This carrier holds 25 silicon wafers, 150 mm across and 0.675 mm thick, by their edges, both inside a shipping box and on process tools, where it stands upright or on one end, parallel to the wafers. Measured from that face, the first slot is at 14.53 mm, the rest follow at 4.76 mm pitch and the length is 143 mm; measured up from its feet, the wafers' axis is at 89 mm and the box's cover at 165 mm over the side walls, 171.8 mm over the corners and as low as 150.5 mm between the side walls; slot bottoms are 151 to 153.5 mm apart, and 1.5 to 1.9 mm wide at the seats. It stands on two rails at 95 mm centres, in seats 3.2 mm wide between stops 124.8 mm apart, with a central rib 1.2 mm thick and 4 mm high under each; it bears 7 N of wafers and 30 N of springs (at the slots' pitch, centred over the ribs), is washed in water and isopropanol, must pass its wafers mouth to mouth to an identical carrier, and is needed 100,000 times a year.

Wafers must lie level when the carrier stands on its end, yet a toothed core has to leave the mould. So the two flanks of a tooth differ. The one under the wafer stays level along its edge; the other flares by 7.5° and takes the draft. The slot grows from 1.6 mm at the seats to about 2.8 mm at the mouth, which also guides wafers in. Moulding the piece tilted by 0.65° frees the level flanks.

It is one injection moulding in unfilled natural PP, with a slide for each end wall. The side walls are 2.2 mm thick, with teeth 10 mm deep, and curve in to seats of 75 mm radius above the rails. The rails are 2.4 mm thick at the foot, and their flared notches drop over the ribs with about 0.2 mm a side.

An H-shaped bar and flanges form the end face. Two 4 mm pins on one top flange and two 4.5 mm holes in the other align facing carriers.

The model, in build123d:

```python
"""Cassette, mouth up. The origin is on the wafers' axis, 89 mm above the feet, and midway between the box's stops; the end face it can stand on is at Y = -72.1."""

from math import cos, radians, sin, sqrt, tan
from build123d import *

WALL = 2
FINE_DRAFT = 0.55
DRAFT = 1
STEP_DRAFT = 5
ROOT_R = 0.8
FAR = 250  # length of a through cut
WAFER_D = 150
SLOTS, PITCH, FIRST_SLOT, CASSETTE_LENGTH = 25, 4.76, 14.53, 143
AXIS_Z = 100
WAFER_R = WAFER_D / 2
FIRST_Y = -(SLOTS - 1) * PITCH / 2
SLOT_SHIFT = -0.45  # centres the lean of a free wafer, which is larger away from the H-bar, on the box's springs wherever its flat lies
DATUM_Y = FIRST_Y + SLOT_SHIFT - FIRST_SLOT
SEAT_Z = 11
SIDE_WALL, SLOT_X, SLOT_WIDTH, SEAT_ANGLE = 2.2, 75.8, 1.56, 45
TOOTH_DEPTH, TOOTH_PATH_R, TOOTH_T = 10, 75.3, 4.4  # its thickness before the flanks are cut
TOOTH_LEAD = [(71.5, 67), (66, 26)]  # x and z where the teeth's edges slope back toward the mouth
CORE_TILT = 0.65  # the core leaves this much away from the H-bar, which gives level shelves their draft
SLIDE_DRAFT = DRAFT + CORE_TILT
SHELF, CEILING = (2, -3.5), (7.5, 9.1)  # flare and outward lean of a tooth's two flanks
RAIL_X, RAIL_T, RAIL_TOP_T = 47.5, 2.4, 3.2
NOTCH = [(5, 0), (0.8, 2.5), (0.7, 5)]  # half widths and heights
TOP_Z, TOP_T, TOP_WIDTH = 75.5, 3, 10
PIN_X, PIN_Y, PIN_D, PIN_H, HOLE_D = 82, 66.5, 4, 4, 4.5
END_Y, END_T, END_TOP_Z = 61.8, 3.3, 58
END_BOW, END_BOW_X = 4, 38
CROSSBAR_Z, WINDOW_X, WINDOW_R = (-20, 8), (50, 69.5, 72), 5
PICKUP_X, PICKUP_Z, PICKUP_HEIGHT, BAR_T = 72, 17, 82, 2.6
RAIL_Z, BACK_Y = SEAT_Z - AXIS_Z, DATUM_Y + CASSETTE_LENGTH
THROAT_X = RAIL_X - RAIL_TOP_T / 2  # the opening between the rails, where the seats begin
THROAT_Z = -sqrt(WAFER_R**2 - THROAT_X**2)


def slope(angle):
    return tan(radians(angle))


def both_sides(half):
    """A symmetric outline from the points of its +X half."""
    return half + [(-x, z) for x, z in reversed(half)]


def drafted_block(length, width, radius, z, height, draft, at=(0, 0)):
    """A block that narrows away from the plane z: upward, or downward if its height is negative."""
    with BuildPart(mode=Mode.PRIVATE) as block:
        with BuildSketch():
            RectangleRounded(length, width, radius) if radius else Rectangle(length, width)
        extrude(amount=abs(height), taper=draft)
    return Pos(*at, z) * Rot(X=0 if height > 0 else 180) * block.part


def wafer_room(grow=0):
    """End view of the slot bottoms, grown outward: seats at the wafer's radius, easing out to drafted sides."""
    down = Vector(sin(radians(SEAT_ANGLE)), -cos(radians(SEAT_ANGLE)))
    out = Vector(cos(radians(FINE_DRAFT)), -sin(radians(FINE_DRAFT)))
    ease_r = (SLOT_X - WAFER_R * down.X) / (1 - down.X)
    seat_end = down * (WAFER_R + grow)
    side_start = down * (WAFER_R - ease_r) + out * (ease_r + grow)
    with BuildSketch(mode=Mode.PRIVATE) as room:
        with BuildLine():
            RadiusArc(seat_end, (0, -WAFER_R - grow), WAFER_R + grow)
            RadiusArc(side_start, seat_end, ease_r + grow)
            Polyline(side_start, (side_start.X + (TOP_Z - side_start.Y) * slope(FINE_DRAFT), TOP_Z), (0, TOP_Z))
            mirror(about=Plane.YZ)
        make_face()
    return room.sketch


def between_ends(inset, z, angle):
    """All between the end walls from z up, opening by an angle. Their middle panels bow out to leave room for a robot's blade."""
    half = [(FAR / 2, END_Y - inset), (THROAT_X - WALL, END_Y - inset), (END_BOW_X, END_Y + END_BOW - inset)]
    with BuildPart(mode=Mode.PRIVATE) as block:
        with BuildSketch(Plane.XY.offset(z)):
            Polygon(both_sides([(x, -y) for x, y in reversed(half)] + half), align=None)
        extrude(amount=TOP_Z - z, dir=(0, 0, 1))
        # The far wall leans with the core
        draft(block.faces().filter_by_position(Axis.Y, END_Y / 2, FAR), Plane.XY.offset(z), -angle - CORE_TILT)
        if angle:
            draft(block.faces().filter_by_position(Axis.Y, -FAR, -END_Y / 2), Plane.XY.offset(z), -angle)
    return block.part


def cassette_room():
    """The room between the cassette's four walls, before the teeth."""
    with BuildPart(mode=Mode.PRIVATE) as room:
        with BuildSketch(Plane.XZ):
            add(wafer_room())
        extrude(amount=FAR, both=True)
        add(between_ends(END_T, THROAT_Z, FINE_DRAFT), mode=Mode.INTERSECT)
    return room.part


def flank(side, flare, lean):
    """All beyond a tooth's +Y or -Y flank, which follows the wafer's edge and then runs straight to the mouth."""
    bend = Vector(TOOTH_PATH_R, 0, 0).rotate(Axis.Y, lean)
    face = [(-side * ((PITCH - SLOT_WIDTH) / 2 + d * slope(flare)), d) for d in (-2 * TOOTH_DEPTH, TOOTH_DEPTH)]
    with BuildPart(mode=Mode.PRIVATE) as beyond:
        with BuildSketch(Plane(bend, x_dir=(0, -1, 0), z_dir=Vector(0, 0, 1).rotate(Axis.Y, lean))) as section:
            Polygon((face + [(-side * PITCH, d) for _, d in reversed(face)])[::side], align=None)
        extrude(amount=WAFER_D)
        revolve(section.sketch.faces(), Axis.Y, 90 - lean)
    return beyond.part


def teeth(*flanks):
    """Two facing teeth. With the cassette on its H-bar, their shelves carry a wafer's edge level from the seats to beyond its centre."""
    with BuildPart(mode=Mode.PRIVATE) as rib:
        with BuildSketch(Plane.XZ.offset(SLOT_SHIFT)):
            Polygon((RAIL_X - RAIL_T / 2, THROAT_Z), (PIN_X, THROAT_Z), (PIN_X, TOP_Z), *TOOTH_LEAD, align=None)
            add(wafer_room(SIDE_WALL / 2), mode=Mode.INTERSECT)
            add(wafer_room(-TOOTH_DEPTH), mode=Mode.SUBTRACT)
        extrude(amount=TOOTH_T / 2, both=True)
        add(flanks, mode=Mode.SUBTRACT)
        mirror(about=Plane.YZ)
    return rib.part


def under_flanges():
    """All below the cassette's top flanges, whose undersides are drafted where they overhang the end walls."""
    z = TOP_Z - TOP_T
    with BuildPart(mode=Mode.PRIVATE) as below:
        with BuildSketch(Plane.YZ):
            Polygon(both_sides([(FAR, -FAR), (FAR, z + (FAR - END_Y) * slope(SLIDE_DRAFT)), (END_Y, z)]), align=None)
        extrude(amount=FAR, both=True)
    return below.part


with BuildPart() as cassette:
    # Side walls, rails and end walls
    with BuildSketch(Plane.XZ):
        add(wafer_room(SIDE_WALL))
        with Locations((0, THROAT_Z)):
            Rectangle(2 * RAIL_X, FAR, align=(Align.CENTER, Align.MAX), mode=Mode.SUBTRACT)
        with GridLocations(2 * RAIL_X, 0, 2, 1):
            Polygon(both_sides([(RAIL_T / 2, RAIL_Z), (RAIL_TOP_T / 2, THROAT_Z), (RAIL_TOP_T / 2, THROAT_Z + 1)]), align=None)
    extrude(amount=FAR, both=True)
    add(between_ends(0, RAIL_Z, 0), mode=Mode.INTERSECT)
    # The H-bar and two pickup flanges end in the SEMI E1 datum face; two more flanges stand at the far end
    root_y = END_Y - WALL / 2
    near, far = -DATUM_Y - root_y, BACK_Y - root_y
    add(Plane.XZ * drafted_block(2 * PICKUP_X, BAR_T, 0, root_y, near, SLIDE_DRAFT))
    for x in (-PICKUP_X, PICKUP_X):
        add(Plane.XZ * drafted_block(BAR_T, PICKUP_HEIGHT, ROOT_R, root_y, near, SLIDE_DRAFT, (x, PICKUP_Z)))
        add(Plane.XZ * drafted_block(BAR_T, PICKUP_HEIGHT, ROOT_R, -root_y, -far, SLIDE_DRAFT, (x, PICKUP_Z)))
    add(cassette_room(), mode=Mode.SUBTRACT)
    # Windows above and below the H-bar; the far wall is only lowered
    with BuildSketch(Plane.XZ.offset(END_Y - PITCH)) as windows:
        Polygon(both_sides([(WINDOW_X[0], CROSSBAR_Z[1]), (WINDOW_X[1], END_TOP_Z), (WINDOW_X[2], TOP_Z)]), align=None)
        Polygon(both_sides([(THROAT_X, THROAT_Z), (THROAT_X - (CROSSBAR_Z[0] - THROAT_Z) * slope(DRAFT), CROSSBAR_Z[0])]), align=None)
        fillet(windows.vertices().filter_by_position(Axis.Y, *CROSSBAR_Z), WINDOW_R)
    extrude(amount=FAR, mode=Mode.SUBTRACT)
    with BuildSketch(Plane.XZ):
        Polygon(both_sides([(WINDOW_X[0], END_TOP_Z - END_BOW), (WINDOW_X[1], END_TOP_Z), (WINDOW_X[2], TOP_Z)]), align=None)
    extrude(amount=-FAR, mode=Mode.SUBTRACT)
    # Locating notch in each rail
    with BuildSketch(Plane.YZ):
        Polygon(both_sides([(y, RAIL_Z + z) for y, z in NOTCH]), align=None)
    extrude(amount=FAR, both=True, mode=Mode.SUBTRACT)
    # Top flanges, which the box's cover stops, with transfer pins on one and holes in the other
    for side in (-1, 1):
        add(drafted_block(TOP_WIDTH, 2 * BACK_Y, TOP_T, TOP_Z - TOP_T, TOP_T, SLIDE_DRAFT, (side * PIN_X, 0)) - under_flanges())
    for y in (-PIN_Y, PIN_Y):
        with Locations((PIN_X, y, TOP_Z)):
            Cone(PIN_D / 2, PIN_D / 2 - PIN_H * slope(STEP_DRAFT), PIN_H, align=(Align.CENTER, Align.CENTER, Align.MIN))
        with Locations((-PIN_X, y, TOP_Z)):
            Hole(HOLE_D / 2, TOP_T)
    # The ceilings take all the draft, so each slot opens from SEMI E1's width at the wafer to a lead-in at the mouth
    shelf, ceiling = flank(1, *SHELF), flank(-1, *CEILING)
    rows = [teeth(shelf), *[teeth(shelf, ceiling)] * (SLOTS - 1), teeth(ceiling)]
    add([Pos(Y=DATUM_Y + FIRST_SLOT + (n - 0.5) * PITCH) * row for n, row in enumerate(rows)])

result = cassette.part
```
